- Closes the left front corner of a farm machine's body, ahead of its liquid tank.
- Two upright side plates, 461 mm apart inside, carry it by welds.
- Datum: the lower front corner of those plates. Their edge rises 64 mm, slopes back to a point 190 mm behind and 251 mm up, then runs level to the rear.
- The tank's front face stands 226 mm behind the datum. The tank is bolted in later and must not touch.
- An emergency stop with a 22 mm thread sits on the slope, 95 mm down from its upper edge and 363 mm from the inner plate, within reach of someone standing in front.
- Knocks from sacks and shovels; dust and splashes of dressing.
- 300 a year, with no press tools for panels.

The cover has to follow three faces between two plates, and there are no dies. Two straight folds of about 45° in one sheet do that, and put no weld across the front where knocks and splashes land.

I take 2 mm S235, laser-cut and folded with a 2 mm inner radius. The folds stiffen the sheet across its 461 mm width, and both ends are welded to the side plates along their whole edge.

At the top it turns level for 33 mm and stops 3 mm short of the tank. The tank can then be lowered in past it, and paint doesn't rub. The stop button gets a 22.5 mm hole, cut in the flat before folding; it is far enough from both folds to stay round.

The part in build123d (millimetres):

```python
"""Nose cover. X runs forward from the machine's rear axle, Y left from its middle and Z up from the ground.
The brief's datum lies at X 1968, Z 539, and the inner plate's inside face at Y 157."""

import math
from build123d import *

HALF_WIDTH, SKIN = 620, 2
NOSE_X = 1968
FASCIA_Z = 539
FLOOR_Z = 603
COWL_Z = 790
COWL_X = 1778
CHANNEL_Y = 155
NOSE_STOP_AT = (520, 95)
TANK_X1 = 1742
UP = (0, 0, 1)
DOWN = (0, 0, -1)
FRONT = (1, 0, 0)
LEFT = (0, 1, 0)
CUT = Mode.SUBTRACT


def tan(degrees):
    return math.tan(math.radians(degrees))


def place(x=0, y=0, z=0, way=UP, x_dir=None):
    """A place whose Z points along way."""
    return Plane((x, y, z), x_dir or (LEFT if abs(Vector(way).X) > 0.9 else FRONT), way).location


NOSE_WAY = Vector(COWL_Z - FLOOR_Z, 0, NOSE_X - COWL_X).normalized()
NOSE_STOP = place(COWL_X, 0, COWL_Z, NOSE_WAY, LEFT) * Pos(NOSE_STOP_AT[0], -NOSE_STOP_AT[1])


def run(points, radii):
    """Straight edges from point to point, joined by arcs of those radii."""
    edges, last = [], points[0]
    for before, corner, after, radius in zip(points, points[1:], points[2:], radii):
        back, on = (before - corner).normalized(), (after - corner).normalized()
        reach = radius / tan(back.get_angle(on) / 2)
        start, end = corner + back * reach, corner + on * reach
        edges += [Edge.make_line(last, start)] if (start - last).length > 1e-6 else []
        edges += [Edge.make_tangent_arc(start, -back, end)] if radius else []
        last = end
    return edges + ([Edge.make_line(last, points[-1])] if (points[-1] - last).length > 1e-6 else [])


def bent(thickness, *corners):
    """The section of a sheet whose metal lies to the left of a line; a third number is that bend's inner radius."""
    points = [Vector(*c[:2]) for c in corners]
    normals = [Vector(a.Y - b.Y, b.X - a.X).normalized() for a, b in zip(points, points[1:])]
    far = [p + (m + n) * thickness / (1 + m.dot(n)) for p, m, n in zip(points, normals[:1] + normals, normals + normals[-1:])]
    bends = [(c[2] if len(c) > 2 else thickness * (1.25 if thickness >= 6 else 1), m.cross(n).Z > 0) for c, m, n in zip(corners[1:], normals, normals[1:])]
    edges = run(points, [r + thickness * left for r, left in bends]) + run(far, [r + thickness * (not left) for r, left in bends])
    add(Face(Wire(edges + [Edge.make_line(points[k], far[k]) for k in (0, -1)])))


def drilled(d, depth, *places):
    """Holes that go in at those places, against their Z; a blind one ends in the drill's point."""
    for at in places:
        add(at * (Solid.make_cylinder(d / 2, depth + 1, Plane((0, 0, -depth)))
                  + Solid.make_cone(d / 2, 0, 0.3 * d, Plane((0, 0, -depth), z_dir=DOWN))), mode=CUT)


with BuildPart() as cover:
    with BuildSketch(Plane.XZ.offset(-CHANNEL_Y - SKIN)):
        bent(SKIN, (NOSE_X, FASCIA_Z), (NOSE_X, FLOOR_Z), (COWL_X, COWL_Z), (TANK_X1 + 3, COWL_Z))
    extrude(amount=CHANNEL_Y + 2 * SKIN - HALF_WIDTH)
    drilled(22.5, 4, NOSE_STOP)

result = cover.part
```
